A gearhead drives a shaft through a jaw coupling. The gearhead sits on one plate and the shaft's bearing on another, and the two plates face each other 70 mm apart. We need the piece between them that brings both onto one axis.

Each plate has a bored seat, 70 mm in diameter and 3 mm deep, true to its own axis. The coupling between them is 40 mm in diameter and 66 mm long. Its clamp screws lie 13.5 and 56.5 mm from the bearing plate's face and must be reached with a key from either side.

For service the gearhead's plate comes off by hand, while this piece stays on the bearing plate. Both plates are screwed to the same two side walls, which take the torque. Sixty a year.

What counts is that the two ends run true to each other, so both are turned in one set-up, from 6061 tube.

The piece is a sleeve, 75.8 mm long, with a 65 mm bore and a 2.5 mm wall. It clears the coupling by 12.5 mm all round. It reaches to the bottom of the bearing plate's seat and stops 0.2 mm short in the other, so the plates are never forced apart.

The first 5 mm are 70.04 mm in diameter and press into the bearing plate. The rest is 69.98 mm, so the gearhead's plate slides on and off by hand.

Two opposite windows, 58 mm long and 36 mm wide, open both clamp screws to a key. A ring of 8.9 mm stays whole at each end and keeps the seats round.

The part in build123d (millimetres):

```python
"""Coupling lantern. Centres the gearhead's plate on the shaft's bearing.

The origin is the middle of the sleeve, 34.9 mm from the bearing plate's face; z points to the gearhead.
"""

from build123d import *

PLATE = 12
LEAD_IN = 0.5
PILOT_FIT = 0.02
SHRINK = 0.04
END_PLAY = 0.2
BAY = 37.5
REAR_Y = 119.5
LANTERN_D = 70
LANTERN_BORE = 65
LANTERN_SUNK = 3
LANTERN_WINDOW = (58, 36, 10)


def at_x(x):
    """A sketch plane with y across and z up; it extrudes to the right."""
    return Plane.YZ.offset(x)


def half_section(points):
    """The section of a turned piece, from radius and height."""
    with BuildSketch(Plane.XZ) as section:
        Polygon(*points, align=None)
    return section.sketch


def lantern_profile():
    half, bore = (REAR_Y - BAY - PLATE - END_PLAY) / 2 + LANTERN_SUNK, LANTERN_BORE / 2
    tight, free = (LANTERN_D + SHRINK) / 2, (LANTERN_D - PILOT_FIT) / 2
    return [(bore, -half), (tight - LEAD_IN, -half), (tight, LEAD_IN - half), (tight, 5 - half), (free, 6 - half),
            (free, half - LEAD_IN), (free - LEAD_IN, half), (bore, half)]


with BuildPart() as p:
    revolve(half_section(lantern_profile()), Axis.Z)
    with BuildSketch(at_x(0)):
        RectangleRounded(*LANTERN_WINDOW, rotation=90)
    extrude(amount=LANTERN_D, both=True, mode=Mode.SUBTRACT)

result = p.part
```
